Under the battery tray we need two pockets for fork-lift forks; that makes 40 a year.

The forks are 100 mm wide and 40 mm thick, and enter from the vehicle's side. The pockets sit against the tray's flat underside, 500 mm apart between centres, and the tray's box is 580 mm deep in the direction of the forks. When the tray slides out, it passes over a ledge 87 mm below its underside. Battery and tray weigh 240 kg together. Drivers won't line up perfectly, and a fork must not be able to slip out sideways or let the tray tip off.

A closed tube holds the fork on all four sides, so the tray can't slip sideways or tip off it. Stock rectangular tube, 140 x 70 x 4 mm in S235, needs only a saw cut and two welds.

Inside it is 132 x 62 mm. That gives the driver 32 mm of freedom across and 22 mm in height around a 100 x 40 fork. The outside height of 70 mm leaves 17 mm above the ledge when the tray comes out.

The tube runs the box's full 580 mm, so the forks support the load from edge to edge. Each pocket carries only about 1.2 kN. Wall thickness is therefore set by knocks from the fork tips and by welding, not by the weight.

The model, in FreeCAD:

```python
"""Fork pocket."""

import FreeCAD as App
import Part
from FreeCAD import Vector

PACK = (560, 800, 270)
TRAY_T = 5
TRAY_PLAY = 5
TRAY_W = PACK[0] + 2 * (TRAY_T + TRAY_PLAY)
POCKET = (140, 70)
POCKET_WALL = 4


def rounded_bar(width, height, radius):
    """Bar along x, centred on the origin, with rounded long edges."""
    bar = Part.makeBox(TRAY_W, width, height, Vector(-TRAY_W / 2, -width / 2, -height / 2))
    long_edges = [e for e in bar.Edges if abs(e.Length - TRAY_W) < 0.001]
    return bar.makeFillet(radius, long_edges)


def make_fork_pocket():
    width, height = POCKET
    outer = rounded_bar(width, height, 2 * POCKET_WALL)
    inner = rounded_bar(width - 2 * POCKET_WALL, height - 2 * POCKET_WALL, POCKET_WALL)
    return outer.cut(inner)


result = make_fork_pocket()
Part.show(result)
```
